This shaft turns a robot's hand about the forearm and lets the hand's cables through.

Heights are from the wrist's axis, along the forearm.

- Hand bracket: bears at 35 mm; four M3 screws on a 32 mm circle.
- Two bearings 20 × 32 × 7 mm from 44 to 58 mm, kept by a 20 mm circlip above them.
- The fixed housing begins at 41 mm, with a 29 mm opening.
- A 4 mm dowel at 21.5 mm radius stands up from the shaft and meets fixed stops.
- Motor shaft: 8 mm with a 2 mm key, reaching down to 90 mm. The motor's plate begins at 110 mm.
- Four 3 mm cables enter from the side below the motor shaft and leave at the hand.
- Torque: 3 N m, peak 4.5.
- Two per robot, one robot.

Cables and motor both want the axis, so they share it by height. The lower bore is 12 mm for the four cables and ends at 86 mm. From there to 106 mm an 8 mm socket takes the motor's shaft, with a 2 mm keyway and an M3 set screw on the key. A window of 20 × 10 mm in one side lets the cables in.

The window is the weakest place. The stem is 18 mm outside with a 3 mm wall; slotted, it sees about 4,500 × 3 / (36 × 27 / 3) = 42 N/mm² at peak torque. Aluminium is enough.

The 52 mm flange is 5 mm thick. It holds the M3 threads and the reamed dowel hole, and runs 1 mm clear of the housing. A 23.5 mm collar stops the inner rings from below.

It is turned from bar; window, keyway and holes follow.

CAD program (build123d, mm):

```python
"""Twist shaft."""

import functools
import math
from build123d import *

KEY_DEPTH = {2: (1.2, 1), 4: (2.5, 1.8), 5: (3, 2.3), 6: (3.5, 2.8)}  # DIN 6885, by the key's width: in the shaft, in the hub
LEAD = 0.5  # lead-in chamfer of bores and spigots
SHAFT_SEAT = 0.008
SLIDING_SEAT = 0.01
DOWEL_TIGHT = -0.02
DOWEL_D = 4
DOWEL_SEAT = 9
piece = functools.cache


def polar(r, angle):
    return r * math.cos(math.radians(angle)), r * math.sin(math.radians(angle))


def facing(point, way):
    """A place whose z axis points the given way: out of a hole, toward a screw's head."""
    return Plane(point, x_dir=(1, 0, 0) if way[2] else (0, 0, 1), z_dir=way).location


def circle_of(pcd, angles, z=0, way=1):
    """Places on a bolt circle; angles is a list, or a count of evenly spaced ones."""
    angles = [k * 360 / angles for k in range(angles)] if isinstance(angles, int) else angles
    return [facing((*polar(pcd / 2, a), z), (0, 0, way)) for a in angles]


def round_about(r, angles, z, centre=(0, 0)):
    """Places on a cylinder about z, facing outward."""
    return [facing(Vector(*centre, z) + Vector(polar(r, a)), (*polar(1, a), 0)) for a in angles]


def chamfered(points):
    """An outline whose corners (a, b, size) are chamfered."""
    out = []
    for before, here, after in zip([points[-1], *points], points, [*points[1:], points[0]]):
        corner = Vector(here[:2])
        out += [tuple(corner + (Vector(p[:2]) - corner).normalized() * here[2])[:2] for p in (before, after)] if len(here) > 2 else [here]
    return out


def outline(points, plane=Plane.XY):
    """A sketch whose corners (x, y, radius) are rounded."""
    with BuildSketch(plane) as sketch:
        area = sum(a[0] * b[1] - a[1] * b[0] for a, b in zip(points, [*points[1:], points[0]]))
        Polygon(*[p[:2] for p in (points if area > 0 else points[::-1])], align=None)
        for p in points:
            if len(p) > 2:
                fillet(sketch.vertices().sort_by_distance((*p[:2], 0))[0], p[2])
    return sketch.sketch


def turned(*points, mode=Mode.ADD):
    """Revolves an outline of (radius, z) or (radius, z, chamfer) about z."""
    revolve(outline(chamfered(points), Plane.XZ), Axis.Z, mode=mode)


def block(x0, x1, y0, y1, z0, z1, mode=Mode.ADD):
    with Locations(((x0 + x1) / 2, (y0 + y1) / 2, (z0 + z1) / 2)):
        Box(abs(x1 - x0), abs(y1 - y0), abs(z1 - z0), mode=mode)


def cut_with(places, *profile):
    """Sinks a round cutter, given as (radius, z) from its mouth to its tip, at each place."""
    cutter = Solid.revolve(Face(Wire.make_polygon([(r, 0, z) for r, z in [(0, profile[0][1]), *profile, (0, profile[-1][1])]])), 360, Axis.Z)
    with Locations(*places):
        add(cutter, mode=Mode.SUBTRACT)


def drill(places, d, depth, above=0):
    cut_with(places, (d / 2, above), (d / 2, -depth))


def dowel_holes(places, fit, depth=DOWEL_SEAT + 1, d=DOWEL_D):
    """Reamed; the pilot goes 0.5 further, and ends in the drill's point."""
    pilot = d / 2 - 0.1
    cut_with(places, ((d + fit) / 2, 0), ((d + fit) / 2, -depth), (pilot, -depth), (pilot, -depth - 0.5), (0.1, -depth - 0.5 - 0.6 * (pilot - 0.1)))


BEARINGS = {688: (8, 16, 5), 6801: (12, 21, 5), 6804: (20, 32, 7), 6806: (30, 42, 7), 6004: (20, 42, 12)}
ARM_COLLAR_R = 11.75


def journal(number, tight=True):
    """Radius of the shaft under a bearing."""
    return (BEARINGS[number][0] + (SHAFT_SEAT if tight else -SLIDING_SEAT)) / 2


MOTORS = {"Wheel": dict(body=[(52, 65), (50, 80)], brake=(45, 22), encoder=(40, 18), pilot=(28, 3), pcd=40, m=5, shaft=(12, 38), key=(4, 25)),
          "Joint": dict(body=[(50, 70)], brake=(46, 24), encoder=(40, 16), pilot=(25, 2), pcd=38, m=4, shaft=(8, 33), key=(2, 20)),
          "Elbow": dict(body=[(40, 54)], encoder=(44, 17), brake=(42, 14), pilot=(12, 2), pcd=32, m=3, shaft=(8, 27.5)),
          "Small": dict(body=[(32, 42), (28, 34)], encoder=(26, 16), pilot=(19, 2), pcd=26, m=3, shaft=(8, 24), key=(2, 18))}


def motor_key(kind):
    """Width, length, middle and floor of the key in the motor's shaft."""
    (d, length), (width, long) = MOTORS[kind]["shaft"], MOTORS[kind]["key"]
    return width, long, length - 1 - long / 2, d / 2 - KEY_DEPTH[width][0]


SMALL_PLATE_T = 4
TUBE_ANGLES = [45, 135, 225, 315]
TWIST_Z = 41
TWIST_H = 17
TWIST_CAP_T = 2
TWIST_STANDOFF = 50
TWIST_MOTOR_Z = TWIST_Z + TWIST_H + TWIST_CAP_T + TWIST_STANDOFF + SMALL_PLATE_T
TWIST_WAY, TWIST_WINDOW_Z, TWIST_TOP, HAND_FLANGE_Z, HAND_PCD = 12, 76, TWIST_MOTOR_Z - SMALL_PLATE_T - 4, 35, 32  # hand flange: four M3 on a circle of 32
TWIST_WINDOW, TWIST_STEM, HAND_FLANGE_D = (20, 10), 18, 52
TWIST_KEY_Z = TWIST_MOTOR_Z - motor_key("Small")[2]
TWIST_STOP_R = 21.5


@piece
def make_twist_shaft():
    seat, clip, r = TWIST_Z + TWIST_H - 14, TWIST_Z + TWIST_H, journal(6804)
    socket, key = MOTORS["Small"]["shaft"][0] / 2, MOTORS["Small"]["key"][0]
    with BuildPart() as shaft:
        turned((TWIST_WAY / 2, HAND_FLANGE_Z, 1), (HAND_FLANGE_D / 2, HAND_FLANGE_Z), (HAND_FLANGE_D / 2, TWIST_Z - 1, LEAD), (ARM_COLLAR_R, TWIST_Z - 1), (ARM_COLLAR_R, seat), (r, seat), (r, clip), (9.5, clip), (9.5, clip + 1.3), (r, clip + 1.3),
               (r, clip + 4), (TWIST_STEM / 2, clip + 5), (TWIST_STEM / 2, TWIST_TOP, LEAD), (socket, TWIST_TOP, LEAD), (socket, TWIST_WINDOW_Z + 10), (TWIST_WAY / 2, TWIST_WINDOW_Z + 10))
        with BuildSketch(Plane.XZ):  # window for the hand's cables
            with Locations((0, TWIST_WINDOW_Z)):
                SlotOverall(*TWIST_WINDOW, rotation=90)
        extrude(amount=-10, mode=Mode.SUBTRACT)
        drill(circle_of(HAND_PCD, TUBE_ANGLES, TWIST_Z - 1), 3, TWIST_Z - 1 - HAND_FLANGE_Z)
        dowel_holes([Pos(0, TWIST_STOP_R, TWIST_Z - 1)], DOWEL_TIGHT, TWIST_Z - 1 - HAND_FLANGE_Z)
        block(-key / 2, key / 2, 0, socket + KEY_DEPTH[key][1], TWIST_WINDOW_Z, TWIST_TOP, Mode.SUBTRACT)
        drill(round_about(TWIST_STEM / 2, [90], TWIST_KEY_Z), 3, TWIST_STEM / 2 - socket)
    return shaft.part


result = make_twist_shaft()
```
